The forearm joins a robot's elbow to its wrist and houses the wrist's drive. Origin: elbow axis (z) crossing the wrist axis (x), y up. The elbow's flange meets it at z 28, with a 20 mm spigot and six M4 screws on a 37 mm circle; cables enter through its centre. The wrist's barrel bolts on at x 244, with a 45 mm pilot and four M3 on a 51 mm circle. Its motor, 22 x 74 mm, lies at y -30, from x 128 to 202, on a mount held at z 18 by M3 screws at x 198.5 and 210. A 56 x 44 mm driver board goes inside. So do a slip ring on the wrist axis, its clip held by an M4 screw at x 168, y 14, z 7.45; the wrist's encoder reader, at z 22 on M2 screws at x 189 and 203; and a cable clip on an M3 screw at x 31, y -5, z 11. A side cover closes it at z -20, up to x 230. On top, a camera takes M3 screws at x 134 and 234 and a 9 mm lead hole at x 152. It carries 45 N at x 375, and the elbow slips at 21 Nm. Outdoors, 150 yearly.

Motor, board and cables all want to lie inside, so the forearm is a hollow box, milled from 6061 through its open side. A casting would need a tool and the same bores.

The box is slim behind the wrist and drops to y -48 only where the motor lies. Walls are about 2.5 mm and the floor is 3 mm, or 2 mm under the recess in its outer face. At the elbow the floor grows to 5 mm, because 21 Nm enters there through six screws, or 190 N each.

The wrist end is 18 mm thick. Beyond x 230 it isn't split for the cover, so the barrel's pilot and threads sit in a closed ring. Behind the pilot the bore is 39 mm as far as x 238, which gives the spindle's circlip room, and 34 mm inward of that. At 39 mm all the way, it would leave a lip of only 0.5 mm under the cover's end, and the tap drill of the camera screw at x 234 would break 0.5 mm into it. At 34 mm the lip is 3 mm thick, 2 mm stays under the drill, or just over 1 mm under its point, and the wrist's 30 mm spindle still passes. The cavity is 45 mm deep, so its deep corners have 5.3 mm radius for a cutter that can reach. Posts rise from the floor to carry the motor's mount and the board. The mount's two screws pass through the floor from outside, and water could creep in through their 3.4 mm holes, so they are fitted with sealant under their heads. It has to be renewed whenever the motor has been out. The top is flat at y 27 from x 120 on, as a seat for the camera.

CAD program (CadQuery, mm):

```python
"""Forearm."""

import math
import cadquery as cq

PITCH = {2: 0.4, 2.5: 0.45, 3: 0.5, 4: 0.7, 5: 0.8, 6: 1}
CLEAR = {2: 2.4, 2.5: 2.9, 3: 3.4, 4: 4.5, 5: 5.5}
LEAD_IN = 0.4


def ring(diameter, count, first=0):
    """Points on a bolt circle."""
    return [polar(diameter / 2, first + k * 360 / count) for k in range(count)]


def polar(radius, degrees):
    return radius * math.cos(math.radians(degrees)), radius * math.sin(math.radians(degrees))


WALL = 2.5
SEAM = (2, 0.5)
JOINT_HOLES = [(-22, -8), (22, 8)]
DEEP_POCKET_R = 5.3
EDGE_R = 4
FLANGE_BOLTS = ring(37, 6)
FOREARM_HALF = 28
FOREARM_RIM = -20
FOREARM_END = 244
FOREARM_TOP = 27
FOREARM_WAIST = 23
FOREARM = [(-30, 30, 29), (-30, -30, 29), (116, -34, 6), (124, -48, 6), (214, -48, 14), (FOREARM_END, -29, 5), (FOREARM_END, FOREARM_TOP, 5),
           (120, FOREARM_TOP, 6), (113, FOREARM_WAIST, 6), (34, FOREARM_WAIST, 20), (8, 30, 29)]
FOREARM_SEAM, BACK_SEAM_X = 230, 67
FOREARM_RECESS, PURGE_PORT = (150, 214, 18, 6, 1), (107, -12)  # recess: from, to, height, wide, deep
FOREARM_SCREWS = [(32, -26.3), (32, 18.7), (124, 21.5), (120.5, -30), (224.5, 22.8), (224, -36.5)]
FOREARM_BOARD_AT, FOREARM_CLIP_AT = (85, -4.5, 18), (31, -5, 11)
ARM_CAMERA_SCREWS = (134, 234)
ARM_CAMERA_PORT, CAMERA_GROMMET = 152, (9, 6)  # the lead's grommet: hole, bore
WRIST_TEETH = 40
PINION_TEETH = 20
WRIST_MOTOR_Z = -42
WRIST_CENTRES = (WRIST_TEETH + PINION_TEETH) / 2
WRIST_MOUNT_FOOT = 18
WRIST_MOUNT_HEEL = -7
WRIST_MOUNT_SCREWS = (-3.5, 8)
WRIST_RING_Z, WRIST_READER_Z, WRIST_READER_SCREWS = (-50, -46), 22, ring(14, 2)
BARREL_SCREWS = ring(51, 4, 45)
SLIP_RING_Z, SLIP_RING_D, SLIP_CLIP_REACH = -76, 12.5, 14


def outline(points, z):
    """A closed outline at height z; a third number rounds a corner."""
    path = cq.Workplane("XY", origin=(0, 0, z))
    for k, (x, y, *edge) in enumerate(points):
        p = start = cq.Vector(x, y)
        if edge:
            a, b = [(cq.Vector(*points[i % len(points)][:2]) - p).normalized() for i in (k - 1, k + 1)]
            r, half = edge[0], a.getAngle(b) / 2
            back = r / math.tan(half)
            start, end = p + a * back, p + b * back
            middle = p + (a + b).normalized() * (r / math.sin(half) - r)
        path = path.lineTo(start.x, start.y) if k else path.moveTo(start.x, start.y)
        if edge:
            path = path.threePointArc((middle.x, middle.y), (end.x, end.y))
    return path.close()


def level(z, points=((0, 0),)):
    """Points at height z."""
    return cq.Workplane("XY", origin=(0, 0, z)).pushPoints(points)


def tapped(mouths, size, depth):
    """Threads at their major diameter; the tap drill runs three pitches on."""
    thread = mouths.circle(size / 2).extrude(depth)
    return thread.union(mouths.circle((size - PITCH[size]) / 2).extrude(depth + 3 * PITCH[size]))


def seat(diameter, depth):
    """A bore with a lead-in, its mouth at the origin and facing +z."""
    r = diameter / 2
    return (
        cq.Workplane("XZ")
        .polyline([(0, -depth), (r, -depth), (r, -LEAD_IN), (r + LEAD_IN, 0), (0, 0)])
        .close()
        .revolve(360, (0, 0, 0), (0, 1, 0))
    )


# these two look into the part
WRIST = cq.Workplane("ZY", origin=(FOREARM_END, 0, 0))
FOREARM_BACK = cq.Workplane("XZ", origin=(0, FOREARM_TOP, 0))
WRIST_MOUNT_AT = [(FOREARM_END + WRIST_MOTOR_Z + z, -WRIST_CENTRES) for z in WRIST_MOUNT_SCREWS]
WRIST_READER = cq.Workplane("XY", origin=(FOREARM_END + sum(WRIST_RING_Z) / 2, 0, WRIST_READER_Z))
SLIP_CLIP_AT, SLIP_SHELF = (FOREARM_END + SLIP_RING_Z, SLIP_CLIP_REACH), SLIP_RING_D / 2 + 1.2

floor, r, top = FOREARM_HALF - 3, DEEP_POCKET_R, FOREARM_TOP - WALL

# skin
arm = outline(FOREARM, -FOREARM_HALF).extrude(2 * FOREARM_HALF).faces("|Z").edges().fillet(EDGE_R)

# room inside
arm = arm.cut(
    cq.Workplane("XY", origin=(-40, -60, -FOREARM_HALF))
    .box(FOREARM_SEAM + 40, 100, FOREARM_RIM + FOREARM_HALF, centered=False)
)
arm = arm.cut(level(FOREARM_RIM).circle(53 / 2).extrude(floor - 2 - FOREARM_RIM))
arm = arm.cut(
    cq.Workplane("XY", origin=(0, -20, FOREARM_RIM))
    .box(50, 33, floor - 2 - FOREARM_RIM, centered=False)
    .edges("|Z").fillet(r)
)
room = [(38, 20.5, r), (38, -29, r), (111, -31, r), (117, -25, 2), (125.5, -25, 2), (125.5, -45.5, r), (213, -45.5, r), (220, -41.3, r),
        (220, -32, 2), (226, -28, r), (226, 19.8, r), (219.5, 19.8, 2), (216, top, r), (144, top, r), (139, 14, 2),
        (120, 14, 2), (115, 20.5, r)]
arm = arm.cut(outline(room, FOREARM_RIM).extrude(floor - FOREARM_RIM))

# posts for the slip ring's clip and the wrist motor
x = SLIP_CLIP_AT[0]
slip_post = [(x - 11, top + 1), (x - 11, top), (x - 5, top, r), (x - 5, -5, 3), (x + 5, -5, 3), (x + 5, top, r), (x + 11, top), (x + 11, top + 1)]
arm = arm.union(outline(slip_post, SLIP_SHELF).extrude(floor - SLIP_SHELF))
x = FOREARM_END + WRIST_MOTOR_Z + WRIST_MOUNT_HEEL - 1
motor_post = [(x - 6, -46.5), (x - 6, -45.5), (x, -45.5, r), (x, -20, 2), (226, -20, r), (226, -14), (227, -14), (227, -38), (213, -46.5)]
arm = arm.union(outline(motor_post, WRIST_MOUNT_FOOT).extrude(floor - WRIST_MOUNT_FOOT))

# posts for the wrist's reader, the board and the clip
arm = arm.union(WRIST_READER.rect(20, 10).extrude(floor - WRIST_READER_Z).edges("|Z").fillet(3))
arm = arm.cut(tapped(WRIST_READER.pushPoints(WRIST_READER_SCREWS), 2, 3.6))
board = cq.Workplane("XY", origin=FOREARM_BOARD_AT).pushPoints([(x, -y) for x, y in JOINT_HOLES])  # the board faces down
arm = arm.union(board.circle(5.5 / 2).extrude(floor - FOREARM_BOARD_AT[2]))
arm = arm.cut(tapped(board, 2.5, 5.5))
clip = cq.Workplane("XY", origin=FOREARM_CLIP_AT)
arm = arm.union(clip.circle(7 / 2).extrude(floor - 2 - FOREARM_CLIP_AT[2]))
arm = arm.cut(tapped(clip, 3, 6))
arm = arm.cut(tapped(level(SLIP_SHELF, [SLIP_CLIP_AT]), 4, 7.5))

# wrist motor's screws and the cover's
arm = arm.cut(level(WRIST_MOUNT_FOOT, WRIST_MOUNT_AT).circle(CLEAR[3] / 2).extrude(FOREARM_HALF - WRIST_MOUNT_FOOT))
arm = arm.cut(level(22, WRIST_MOUNT_AT).circle(6 / 2).extrude(FOREARM_HALF - 22))  # sealant goes under these heads
arm = arm.cut(tapped(level(FOREARM_RIM, FOREARM_SCREWS), 3, 7))

# elbow flange
arm = arm.cut(seat(20, 6).translate((0, 0, FOREARM_HALF)))
arm = arm.cut(level(floor - 2, FLANGE_BOLTS).circle(CLEAR[4] / 2).extrude(FOREARM_HALF - floor + 2))

# wrist
arm = arm.cut(seat(45, 2).rotate((0, 0, 0), (0, 1, 0), 90).translate((FOREARM_END, 0, 0)))
arm = arm.cut(WRIST.circle(34 / 2).extrude(24))  # it leaves a lip under the cover's end, and metal under the camera's screw
arm = arm.cut(WRIST.circle(39 / 2).extrude(6))  # room for the spindle's circlip
arm = arm.cut(tapped(WRIST.pushPoints(BARREL_SCREWS), 3, 7.5))

# back
arm = arm.cut(tapped(FOREARM_BACK.pushPoints([(x, 0) for x in ARM_CAMERA_SCREWS]), 3, 6.5))
arm = arm.cut(FOREARM_BACK.pushPoints([(ARM_CAMERA_PORT, 0)]).circle(CAMERA_GROMMET[0] / 2).extrude(4))
purge = cq.Workplane("XZ", origin=(PURGE_PORT[0], FOREARM_WAIST, -PURGE_PORT[1]))
arm = arm.cut(purge.circle(3 / 2).extrude(WALL))  # for the leak test
arm = arm.cut(level(FOREARM_RIM, [(BACK_SEAM_X, FOREARM_WAIST)]).rect(SEAM[0], 2 * SEAM[1]).extrude(FOREARM_HALF - FOREARM_RIM))
start, end, y, wide, deep = FOREARM_RECESS
arm = arm.cut(level(FOREARM_HALF - deep, [((start + end) / 2, y)]).slot2D(end - start, wide).extrude(deep))

result = arm
```
